Two of these frames form the mast of a syringe-driven toy crane. Datum: middle of the foot, on the deck's top face; y runs to the rear, z up.

- Deck: 3 mm thick, 18 mm free below. Its slot is 45.95 mm long along y and 2.95 mm wide at its tightest, with a bridge from y = 2.5 to 5.5.
- Boom pivot at (13, 80.5): a paper fastener with a 10 mm head. Its two legs together measure 3 x 0.8 mm. They must not turn, and must stand on edge to the thrust of the raised boom, which leans 32° forward from upright.
- Cylinder pivot at (22.5, 24.5): a flat tab, 6.5 x 3 mm, rocks by 28°.
- Keep clear of tab ends that swing 47.5 mm in front of the boom pivot, from 18° below level upward.

Each pivot takes 7.5 N at worst. Pupils fit it by hand without glue. 20,000 a year.

Both pivots and the foot lie in one plane, so one flat piece of 3 mm plywood does the job, laser-cut.

The foot is a 46 mm tab with a slit finger at each end. A 0.3 mm barb on each catches under the deck. A tapered pilot, 3 mm long and 18 mm wide at its tip, finds the slot first. A 4 mm gap at y = 4 clears the bridge, so a reversed frame will not enter.

At the boom pivot, a slot of 3.3 x 1.1 mm leans 32° and keeps the fastener's legs on edge. The cylinder's tab has a diagonal of 7.16 mm and turns on its corners in a 7.6 mm hole. A lobe of 13.5 mm radius leaves 9.7 mm of wood around that hole.

The front edge slopes back towards the top, well behind the swinging tabs. The middle is an open window.

The model, in FreeCAD:

```python
"""Upright, drawn flat: X is the brief's y, Y is its z, and the thickness runs along Z."""

import math

import FreeCAD as App
import Part
from FreeCAD import Vector

PLY = 3  # set to the measured thickness of each batch: the foot's tab, slits and barbs follow it
GRIP = 0.05  # a push fit: the foot tab is longer than its slot by this
FINGER = 3.1
TAB_LENGTH = 2 * PLY
SNAP_SLIT_DEPTH = 7
STEM_ROOT, STEM_NECK = 1.7, 1.3
SLIT, SLIT_MOUTH = 0.6, 1.2  # wider than one pass of the beam, to give the finger room
BARB = 0.3
UNDERCUT = 0.15  # under a barb, so that the round left by the beam takes nothing off its ledge
BARB_PLAY = 0.25  # between its ledge and the deck
BARB_NOSE = 0.6  # the tip stands back by this, to find the slot
FOOT_TAB_WIDTH = 46
PILOT_LENGTH, PILOT_TIP, PILOT_ROOT = 3, 18, 34  # finds the slot first, and its flanks lead into the slot's tightest places
KEY_Y, KEY_WIDTH = 4, 3  # a bridge across the slot, off its middle: the mast goes in one way only
KEY_PLAY = 0.5
BOOM_PIVOT = (13, 80.5)
BARREL_PIVOT = (22.5, 24.5)
BARREL_LOBE_RADIUS = 13.5
UPRIGHT_OUTLINE = [(26, 0, 0), (31.5, 1.5, 3), (33.5, 8.5, 5), (24.5, 43.5, 60),
                   (25.5, 92, 12), (0.5, 90.5, 17), (-30, 10, 15), (-29, 0, 4.5)]
WINDOW_OUTLINE = [(18, 22.5, 0), (14.5, 64, 6), (8, 71.5, 5.5), (-3, 57.5, 40), (-12, 24, 9), (1.5, 21.5, 10)]
PIVOT_HOLE = 7.6
FASTENER_SLOT = (3.3, 1.1)  # in the upright: it keeps the legs from turning
FASTENER_EYE = 2.2  # in the middle of that slot, where the beam starts
FASTENER_LEAN = 32  # of that slot from upright, so that the legs take the thrust on edge

UP = Vector(0, 0, 1)
THICKNESS = Vector(0, 0, PLY)


def polygon(points):
    """A flat face with straight sides."""
    corners = [Vector(x, y, 0) for x, y in points]
    return Part.Face(Part.makePolygon(corners + corners[:1]))


def rounded_outline(corners):
    """A polygon whose corners (x, y, radius) are rounded."""
    points = [Vector(x, y, 0) for x, y, radius in corners]
    bends = []  # start, middle and end of each corner's arc
    for i, (x, y, radius) in enumerate(corners):
        corner = points[i]
        back = (points[i - 1] - corner).normalize()
        ahead = (points[(i + 1) % len(points)] - corner).normalize()
        half_angle = back.getAngle(ahead) / 2
        setback = radius / math.tan(half_angle)
        inward = (back + ahead).normalize()
        bends.append((corner + back * setback,
                      corner + inward * (radius / math.sin(half_angle) - radius),
                      corner + ahead * setback))
    edges = []
    for i, (start, middle, end) in enumerate(bends):
        edges.append(Part.LineSegment(bends[i - 1][2], start).toShape())
        if corners[i][2]:
            edges.append(Part.Arc(start, middle, end).toShape())
    return Part.Face(Part.Wire(edges))


def snap_tab(width):
    """A barbed tab that rises from the X axis."""
    half, ledge = width / 2, PLY + BARB_PLAY
    crest = half - GRIP / 2 + BARB
    nose = half - BARB_NOSE
    # the barb's back leaves the ledge upright and curves in to the nose
    run, rise = crest - nose, TAB_LENGTH - ledge
    radius = (run ** 2 + rise ** 2) / (2 * run)
    angle = math.atan2(rise, radius - run) / 2
    middle_x = crest - radius * (1 - math.cos(angle))
    middle_y = ledge + radius * math.sin(angle)

    flanks = Part.makePolygon([Vector(crest, ledge, 0), Vector(half - UNDERCUT, ledge, 0), Vector(half, 0, 0),
                               Vector(-half, 0, 0), Vector(-half + UNDERCUT, ledge, 0), Vector(-crest, ledge, 0)])
    left = Part.Arc(Vector(-crest, ledge, 0), Vector(-middle_x, middle_y, 0), Vector(-nose, TAB_LENGTH, 0))
    tip = Part.LineSegment(Vector(-nose, TAB_LENGTH, 0), Vector(nose, TAB_LENGTH, 0))
    right = Part.Arc(Vector(nose, TAB_LENGTH, 0), Vector(middle_x, middle_y, 0), Vector(crest, ledge, 0))
    return Part.Face(Part.Wire(flanks.Edges + [left.toShape(), tip.toShape(), right.toShape()]))


def snap_slits(width):
    """The four slits that free a snap tab's fingers; the inner ones step round the heads inside the deck."""
    half = width / 2
    root, neck, head = half - STEM_ROOT, half - STEM_NECK, half - FINGER
    inner = [(root - SLIT, -SNAP_SLIT_DEPTH), (root, -SNAP_SLIT_DEPTH), (neck, PLY / 2), (head, PLY), (head, TAB_LENGTH),
             (head - SLIT_MOUTH, TAB_LENGTH), (head - SLIT_MOUTH, PLY - SLIT), (neck - SLIT_MOUTH, PLY / 2 - SLIT)]
    outer = [(half, -SNAP_SLIT_DEPTH), (half + SLIT, -SNAP_SLIT_DEPTH), (half + SLIT, 0), (half, 0)]
    return [polygon([(side * x, y) for x, y in slit]) for slit in (inner, outer) for side in (1, -1)]


outline = rounded_outline(UPRIGHT_OUTLINE).extrude(THICKNESS)
window = rounded_outline(WINDOW_OUTLINE).extrude(THICKNESS)
tab = snap_tab(FOOT_TAB_WIDTH).extrude(THICKNESS).rotated(Vector(0, 0, 0), UP, 180)
slits = [slit.extrude(THICKNESS).rotated(Vector(0, 0, 0), UP, 180) for slit in snap_slits(FOOT_TAB_WIDTH)]

barrel_pivot = Vector(*BARREL_PIVOT, 0)
lobe = Part.makeCylinder(BARREL_LOBE_RADIUS, PLY, barrel_pivot)
pivot_hole = Part.makeCylinder(PIVOT_HOLE / 2, PLY, barrel_pivot)

boom_pivot = Vector(*BOOM_PIVOT, 0)
slot_length, slot_width = FASTENER_SLOT
fastener_slot = Part.makeBox(slot_length, slot_width, PLY, boom_pivot - Vector(slot_length / 2, slot_width / 2, 0))
fastener_slot = fastener_slot.rotated(boom_pivot, UP, 90 + FASTENER_LEAN)
fastener_eye = Part.makeCylinder(FASTENER_EYE / 2, PLY, boom_pivot)

pilot = polygon([(-PILOT_ROOT / 2, -TAB_LENGTH), (-PILOT_TIP / 2, -TAB_LENGTH - PILOT_LENGTH),
                 (PILOT_TIP / 2, -TAB_LENGTH - PILOT_LENGTH), (PILOT_ROOT / 2, -TAB_LENGTH)]).extrude(THICKNESS)
key_gap = KEY_WIDTH + 2 * KEY_PLAY
key = Part.makeBox(key_gap, TAB_LENGTH + PILOT_LENGTH, PLY,
                   Vector(KEY_Y - key_gap / 2, -TAB_LENGTH - PILOT_LENGTH, 0))

upright = outline.cut(window).fuse(lobe)
upright = upright.cut([pivot_hole, fastener_slot, fastener_eye])
upright = upright.fuse(tab).removeSplitter().cut(slits)
upright = upright.fuse(pilot).removeSplitter().cut(key)

result = upright.removeSplitter()
Part.show(result)
```
